This cap keeps a rotating cup frame on its spindle. The spindle is 39.9 mm in diameter and ends in a flat face with an M10 thread in the middle. A 5 mm spring pin stands 5 mm out of that face, 13 mm from the axis.

The frame turns on a bronze bush with a 60 mm flange, whose front lies 0.3 mm behind the spindle's face. All this sits in a round recess 68 mm across, with 21.7 mm of depth ahead of the spindle. When glass is picked up flat, pane and frame hang on the cap with 4.3 kN. The frame is turned by hand many times a day, and the cap must never work loose. Outdoors; 150 a year.

The cap has to reach past the spindle and catch the bush's flange. At 56 mm across it overlaps by 8 mm all round and still clears the recess by 6 mm. The flange then carries 4,300 N on about 1,200 mm², 3.6 MPa. A thickness of 10 mm keeps that short overhang stiff.

One M10 countersunk screw holds it, at about 74 MPa, with its head flush in a cone of 22.6 mm. The danger is rotation: the flange rubs on the cap, and could unscrew it over the years. So a blind hole, 5.5 mm across and 6 deep, takes the spring pin 13 mm from the axis and locks cap to spindle. It stops short of the front face and doesn't break into the cone.

It is turned from C45 bar, drilled and zinc plated, as the flange wears on it and rain gets in.

The part in FreeCAD (millimetres):

```python
"""Spindle cap."""

import FreeCAD as App
import Part
from FreeCAD import Vector

CAP_PIN_D, CAP_PIN_LONG, CAP_PIN_IN, CAP_PIN_R = 5, 12, 7, 13  # keeps the spindle cap from turning with the frame


def turn(*profile):
    """Revolves the half section (r, z) about z."""
    points = [Vector(r, 0, z) for r, z in profile]
    face = Part.Face(Part.makePolygon(points + points[:1]))
    return face.revolve(Vector(0, 0, 0), Vector(0, 0, 1), 360)


cap = turn((5.5, 0), (28, 0), (28, 9), (27, 10), (11.3, 10), (5.5, 4.2))
pin_hole = Part.makeCylinder((CAP_PIN_D + 0.5) / 2, CAP_PIN_LONG - CAP_PIN_IN + 1, Vector(CAP_PIN_R, 0, 0))

result = cap.cut(pin_hole)
Part.show(result)
```
